In larger pipes a four-wheel robot stands wider. This part goes between axle and wheel and moves each wheel out by 25 mm. Distances are from the robot's middle plane.

- The body's wall is at 35. A bearing carrier, 58 in diameter, stands out to 45.
- The axle's flange is 42 in diameter, from 45.5 to 53.5, with six M5 threads on a 32 circle. A 20 mm cap stands on it to 57.5.
- The wheel normally fits straight onto that flange. Its inner side starts at 36 and has a recess 61 wide and 9.5 deep, then one 42 wide and 8 deep, then room for the cap. Its six M5 screws pass through.
- Peak drive torque is 31 N m on one wheel.
- Tyres are 104 in diameter; stay 4 mm inside the tread.
- Each should add at least 1.2 kg, low down.
- Wet, gritty; 160 a year.

The wheel must fit with or without this part, so the inner side copies the wheel's recesses and the outer side copies the axle flange, 25 mm further out. One wheel then serves both widths, with longer screws.

It is turned from phosphor bronze bar, which stands sewage and gives weight: at 92 mm diameter each weighs about 1.4 kg. That diameter stays 6 mm inside the tread all round.

The inner cup is 61 wide and 9.5 deep. It covers the bearing carrier with 1.5 mm round it and keeps coarse grit off. The outer boss is 42 in diameter and centres the wheel. Rim and step are 0.3 mm short, so only the boss's end face bears and the wheel can't rock.

Six 5.5 mm holes pass the screws. At 4 kN each they grip with 6 x 4,000 x 0.12 x 0.016 = 46 N m, above the 31 N m peak.

The part in FreeCAD (millimetres):

```python
"""Spacer. z runs outward along the axle from the inner face, which lies 36 mm from the robot's middle plane."""

import FreeCAD as App
import Part
from FreeCAD import Vector

SPACER_W = 25
SPACER_D = 92
WHEEL_PCD = 32
CUP_D = 61
CUP = 9.5
WHEEL_FLANGE_D = 42
WHEEL_FLANGE_T = 8
CAP_D = 20
CAP_T = 4
WHEEL_SEAT = CUP + WHEEL_FLANGE_T
RUN = 0.03
M5_CLEARANCE = 5.5


def bolt_circle(diameter, count, z=0, start=0):
    axis = Vector(0, 0, 1)
    return [App.Rotation(axis, start + 360 * k / count).multVec(Vector(diameter / 2, 0, z)) for k in range(count)]


WHEEL_SCREWS = bolt_circle(WHEEL_PCD, 6, WHEEL_SEAT, 30)


def chamfered(corners):
    """The points of an outline whose corners are (diameter, z) or (diameter, z, chamfer)."""
    places = [Vector(c[0] / 2, 0, c[1]) for c in corners]
    points = []
    for k, corner in enumerate(corners):
        here = places[k]
        if len(corner) == 2:
            points.append(here)
        else:
            for other in (places[k - 1], places[(k + 1) % len(places)]):
                points.append(here + (other - here).normalize() * corner[2])
    return points


def turned(*corners):
    """Revolves an outline of (diameter, z) or (diameter, z, chamfer) about z."""
    points = chamfered(corners)
    section = Part.Face(Part.makePolygon(points + [points[0]]))
    return section.revolve(Vector(0, 0, 0), Vector(0, 0, 1), 360)


def wheel_socket():
    """The inner side of hub and spacer, from the middle outward: room for the axle cap, a seat on the wheel flange, a cup over the bearing carrier."""
    room = WHEEL_SEAT + CAP_T + 0.5
    return (6, room), (CAP_D + 0.5, room), (CAP_D + 0.5, WHEEL_SEAT), (WHEEL_FLANGE_D, WHEEL_SEAT), (WHEEL_FLANGE_D, CUP, 0.5), (CUP_D, CUP), (CUP_D, 0, 0.5)


rim, step, end = SPACER_W - 0.3, SPACER_W + CUP - 0.3, SPACER_W + WHEEL_SEAT
# its boss repeats the wheel flange; without it the hub goes on with screws shorter by its width
spacer = turned(*wheel_socket(), (SPACER_D, 0, 1), (SPACER_D, rim, 1), (CUP_D - 0.5, rim), (CUP_D - 0.5, step, 0.5),
                (WHEEL_FLANGE_D - RUN, step), (WHEEL_FLANGE_D - RUN, end, 0.5), (6, end))
spacer = spacer.cut([Part.makeCylinder(M5_CLEARANCE / 2, SPACER_W, place) for place in WHEEL_SCREWS])

result = spacer
Part.show(result)
```
